- What it does: the visible, glowing part of a signal light in the wooden deck of a toy robot. It shows a ring, and a smaller lit mark round the middle that is joined to it.
- Datum: the ring's centre, at the deck's underside.
- Deck: 1.2 mm thick, with a round opening of 40.4 mm. The top must be flush, so that nothing catches a finger.
- Below: a flat translucent disc, 46 mm across, on which this piece is fixed. It carries a 40 N thumb push.
- Middle: a wooden disc of 8.4 mm sits at the centre.
- The rest of the circle gets a wooden emblem, cut afterwards to whatever outline this piece leaves. It needs at least 20 mm across.
- Coloured lamps shine from below.
- 1,000 a year, indoors.

Light has to pass and the outline is flat, so I cut it by laser from white acrylic. At 1.2 mm thick it lies flush with the deck, and at 40 mm across it has 0.2 mm of gap all round.

The bore is 23 mm, which leaves a lit band 8.5 mm wide and room for the emblem. The mark in the middle is a collar, 11.6 mm outside and 8.6 mm inside, so the 8.4 mm wooden disc drops in with 0.1 mm all round.

A spoke 1.6 mm wide ties collar to ring. It leaves the collar along a tangent, so the lit figure reads as one sweep. It also makes this a single piece, and the collar needs no locating of its own. The spoke is weak until the disc below backs it, so the piece is handled by its outer band until then.

CAD program (build123d, mm):

```python
"""Light ring."""

from build123d import *

UPWARD = (Align.CENTER, Align.MIN)
SKIN = 1.2  # thickness of the wooden deck, and so of this piece
RING_D, RING_BORE = 40, 23
COLLAR_D, COLLAR_BORE, SPOKE_W = 11.6, 8.6, 1.6


def collar_and_spoke(grow=0):
    """The white collar round the centre disc, and the spoke that ties it to the ring."""
    with BuildSketch() as shape:
        Circle(COLLAR_D / 2 + grow)
        with Locations(((COLLAR_D - SPOKE_W) / 2, 0)):
            Rectangle(SPOKE_W + 2 * grow, RING_BORE / 2 + 1, align=UPWARD)
    return shape.sketch


middle = collar_and_spoke()
with BuildPart() as ring:
    with BuildSketch():
        Circle(RING_D / 2)
        Circle(RING_BORE / 2, mode=Mode.SUBTRACT)
        add(middle)
        Circle(COLLAR_BORE / 2, mode=Mode.SUBTRACT)
    extrude(amount=SKIN)

result = ring.part
```
